In a robot's wrist, short shafts carry a mitre gear at one end and a pulley or reducer cam at the other, and this part holds such a shaft's two ball bearings so that the set can be built on the bench and slid in whole. Measured from the point where the mitre gears' axes cross, the aluminium housing has a 24 mm bore, a face at 35 mm and three M3 threads on a 31 mm circle; the bearings are 16 × 5 mm, starting at 20.5 mm, and 17 × 5 mm, ending at 38 mm, with their inner rings pressed on the shaft, and the next turning part begins at 38.5 mm and is at most 24.3 mm across up to 48 mm. The gear pushes with up to 200 N at 6,000 rpm, and 900 are needed a year.

Both bearings must share one axis with the housing's bore, which makes this a turned part. I use C45 bar, stiff enough to keep thin bearing seats round.

The sleeve is 23.98 mm outside and slides into the 24 mm bore. A flange 38 mm across and 3 mm thick rests on the housing's face and takes three M3 screws. It ends at 38 mm, flush with the outer bearing and 0.5 mm short of what turns next to it. The screw heads reach 41 mm, but they leave a 25.5 mm circle free and so clear the turning part by 0.6 mm all round.

The inner rings are pressed, so the outer ones must slide: their seats are 0.01 mm over size, 16.01 and 17.01 mm, each 5 mm deep. Between them stands a land with a 14 mm bore, which gives both outer rings a shoulder. As the seats open to opposite ends, the part takes two chuckings. The wall round the larger seat is about 3.5 mm at its thinnest.

The part in build123d (millimetres):

```python
"""Cartridge."""

import math
from collections import namedtuple
from build123d import *

STOCK = 3
CLEAR = {3: 3.4, 4: 4.5, 5: 5.5, 6: 6.6, 8: 9, 10: 11, 16: 18}
FIT = 0.04
BEARING_SLIP = 0.01
WRIST_SLIP, SHIM_T = 0.004, 0.5  # the first serves only a wider cartridge; the shim between gear and inner bearing is picked at assembly from 0.2 to 0.8, and drawn at its mean
BELT_FLOOR = 35
MITRE_BACK = 20
CARTRIDGE_IN = MITRE_BACK + SHIM_T
CARTRIDGE_OUT = 38
CARTRIDGE_D = 24
CARTRIDGE_RIM = 7
BEARING_D = 16
BEARING_W = 5
WRIST_BEARING_BORE = 40
PULLEY_BEARING_D = 17
WRIST_HALF = 27.5
CUT = Mode.SUBTRACT


def grid(place, points):
    return [place * Pos(u, v) for u, v in points]


def polar(r, angle):
    return r * math.cos(math.radians(angle)), r * math.sin(math.radians(angle))


def circle_of(pcd, count, phase=0):
    return [polar(pcd / 2, phase + 360 * k / count) for k in range(count)]


def outline(points):
    """A flat face through corners (u, v) or (u, v, radius)."""
    tips, ends, edges = [Vector(*p[:2]) for p in points], [], []
    for k, (tip, point) in enumerate(zip(tips, points)):
        r = point[2] if len(point) > 2 else 0
        back, on = (tips[k - 1] - tip).normalized(), (tips[(k + 1) % len(tips)] - tip).normalized()
        half = math.radians(back.get_angle(on)) / 2
        ends.append((tip + back * (r / math.tan(half)), tip + on * (r / math.tan(half))))
        if r:
            edges.append(Edge.make_three_point_arc(ends[-1][0], tip + (back + on).normalized() * (r / math.sin(half) - r), ends[-1][1]))
    edges += [Edge.make_line(a[1], b[0]) for a, b in zip(ends, ends[1:] + ends[:1]) if (a[1] - b[0]).length > 1e-6]
    face = Face(Wire(edges))
    return face if face.normal_at().Z > 0 else -face


def prism(face, z0, z1, place=Pos(), mode=Mode.ADD, taper=0):
    """Extrudes a face (or several) from z0 to z1 of a place."""
    faces, start = face if isinstance(face, list) else [face], place * Pos(0, 0, z0)
    if taper:
        solids = [Solid.extrude_taper(f, f.normal_at() * abs(z1 - z0), taper) for f in faces]
        add([start * (s if (s.center().Z > 0) == (z1 > z0) else s.mirror(Plane.XY)) for s in solids], mode=mode)
    else:
        extrude([start * f for f in faces], z1 - z0, Plane(start).z_dir, mode=mode)


def turned(profile, places=(Pos(),), mode=Mode.ADD):
    """Revolves corners (r, z) or (r, z, radius) about the z of each place."""
    solid = Solid.revolve(Plane.XZ * outline(profile), 360, Axis.Z)
    add([p * solid for p in places], mode=mode)


Bore = namedtuple("Bore", "name at d depth over lead fit", defaults=(0, 0, False))
Pocket = namedtuple("Pocket", "name at shape depth over", defaults=(0,))
Groove = namedtuple("Groove", "name at d island depth lead", defaults=(0,))
Facing = namedtuple("Facing", "name at shape over", defaults=(STOCK,))
Holes = namedtuple("Holes", "name at d depth over kind m thread pitch", defaults=(0, "drill", 0, 0, 0))
DRILL_POINT = 118


def point_length(holes):
    return 0 if holes.kind == "flat" else holes.d / 2 / math.tan(math.radians(DRILL_POINT / 2))


def machine(features):
    """Takes the machined features out of the part in hand."""
    for f in features:
        if isinstance(f, Facing):
            prism(f.shape, 0, f.over + 1, f.at, CUT)
        elif isinstance(f, Pocket):
            prism(f.shape, -f.depth, f.over + 1, f.at, CUT)
        elif isinstance(f, Groove):
            r = f.island / 2
            turned([*([(r - f.lead, 0), (r, -f.lead)] if f.lead else [(r, 0)]), (r, -f.depth), (f.d / 2, -f.depth), (f.d / 2, 0)], [f.at], CUT)
        elif isinstance(f, Bore):
            r, top = f.d / 2, f.over + 0.5
            mouth = [(r, -f.lead), (r + f.lead, 0), (0, 0)] if f.lead else [(r, top), (0, top)]
            turned([(0, -f.depth), (r, -f.depth), *mouth], [f.at], CUT)
        else:
            r, top = f.d / 2, f.over + 0.5
            mouth = [(r, -f.thread)] * (f.thread < f.depth) + [(f.m / 2, -f.thread), (f.m / 2, top)] if f.m else [(r, top)]
            turned([(0, -f.depth - point_length(f)), (r, -f.depth), *mouth, (0, top)], f.at, CUT)


def cartridge_holes(d):
    return circle_of(d + CARTRIDGE_RIM, 3)


def cartridge_outside(d):
    r, rim = (d - FIT / 2) / 2, d / 2 + CARTRIDGE_RIM
    nose = min(r, (WRIST_BEARING_BORE - WRIST_SLIP) / 2)  # only a cartridge over 40 wide steps down here and has a shim under its flange; this one is plain
    shoulder, seat = ([(nose, WRIST_HALF), (r, WRIST_HALF)], BELT_FLOOR + SHIM_T) if nose < r else ([], BELT_FLOOR)
    return [(nose - 0.5, CARTRIDGE_IN), (nose, CARTRIDGE_IN + 0.5), *shoulder, (r, seat), (rim, seat), (rim, CARTRIDGE_OUT)]


CARTRIDGE_LAND = 14


def bearing_seat(d, depth=BEARING_W):
    """Corners (r, depth) of the seat of a ring that slides."""
    r = (d + BEARING_SLIP) / 2
    return [(r + 0.3, 0), (r, 0.3), (r, depth), (CARTRIDGE_LAND / 2, depth)]


INNER_SEAT = [(r, CARTRIDGE_IN + t) for r, t in bearing_seat(BEARING_D)]
OUTER_SEAT = [(r, CARTRIDGE_OUT - t) for r, t in bearing_seat(PULLEY_BEARING_D)]


def cartridge_cuts(d):
    return [Holes("flange screws", grid(Pos(0, 0, CARTRIDGE_OUT), cartridge_holes(d)), CLEAR[3], 4)]


d = CARTRIDGE_D

with BuildPart() as piece:
    turned([*cartridge_outside(d), *OUTER_SEAT, *reversed(INNER_SEAT)])
    machine(cartridge_cuts(d))

result = piece.part
```
